On a range vehicle, a target's wooden post, 50 x 50 mm, drops into this holder from above and is clamped by hand. The holder is fixed to the face of a flat steel crossbar, 60 mm high, whose lower edge is the datum. Four M6 screws come through the bar on a 32 mm square, 30 mm up. A separate seat inside, 53 mm wide and 3 mm thick against the bar's side, stops the post's foot 63 mm up. The clamp is an M8 hand screw on the side away from the bar, 157 mm up, where people also push with 200 N. Posts are rough and swell in rain. 400 holders a year.

Square tube of 60 x 60 x 2 mm is nearly the finished holder. It is 56 mm square inside, so a 50 mm post has 6 mm of play and still goes in when it is swollen or badly sawn. The hand screw takes up that play by pressing the post toward the bar. The seat fits the same opening.

I saw it to 185 mm. That holds 122 mm of post above the seat and leaves 28 mm of tube above the clamp. A 200 N push at the clamp bends the tube at the upper screws with 22 N m, about 3 MPa in S235, which is very little.

Four 6.6 mm holes match the crossbar, and one 10.5 mm hole opposite lets the hand screw through. A 2 mm wall can't hold its thread, so a weld nut goes on outside. That nut, DIN 929 M8, has a 10.5 mm centring collar, which sets the hole's size. The usual 9 mm clearance hole for M8 would be 1.5 mm too small for it, and the nut couldn't sit down on the wall to be welded. The holes are drilled in a jig, each through one wall only.

CAD program (build123d, mm):

```python
"""Post socket."""

from build123d import *

SIDES = (1, -1)  # left, right
CLEAR = {3: 3.4, 4: 4.5, 5: 5.5, 6: 6.6, 8: 9, 10: 11, 12: 13.5}  # ISO 273 medium
BAR_H = 60
BAR_Z = 433
SOCKET, SOCKET_WALL, SOCKET_H, SOCKET_PITCH = 60, 2, 185, 32  # for posts of 50 x 50
SOCKET_Z0 = BAR_Z - BAR_H / 2
KNOB_Z = 560
WELD_NUT_HOLE = 10.5  # for the centring collar of DIN 929 M8
UP = (0, 0, 1)
REAR = (0, 1, 0)
LEFT = (1, 0, 0)
RIGHT = (-1, 0, 0)
UNDER = (Align.CENTER, Align.CENTER, Align.MAX)


def at(point, axis=UP, x=None):
    """A place whose z points along axis."""
    return Location(Plane(origin=point, z_dir=axis, x_dir=x or (REAR if abs(axis[0]) > 0.9 else LEFT)))


def grid(dx, dy, about=(0, 0)):
    return [(about[0] + i * dx / 2, about[1] + j * dy / 2) for i in SIDES for j in SIDES]


def tube(w, h, wall):
    with BuildSketch() as section:
        RectangleRounded(w, h, 1.5 * wall)
        RectangleRounded(w - 2 * wall, h - 2 * wall, 0.5 * wall, mode=Mode.SUBTRACT)
    return section.sketch


def holes(places, d, depth):
    """Holes of the piece in work; each place looks out of its face."""
    with Locations(*places):
        Cylinder(d / 2, depth, align=UNDER, mode=Mode.SUBTRACT)


with BuildPart() as socket:
    extrude(tube(SOCKET, SOCKET, SOCKET_WALL), amount=SOCKET_H)
    holes([at((SOCKET / 2, y, z), LEFT) for y, z in grid(SOCKET_PITCH, SOCKET_PITCH, (0, BAR_H / 2))], CLEAR[6], SOCKET_WALL)
    holes([at((-SOCKET / 2, 0, KNOB_Z - SOCKET_Z0), RIGHT)], WELD_NUT_HOLE, SOCKET_WALL)

result = socket.part
```
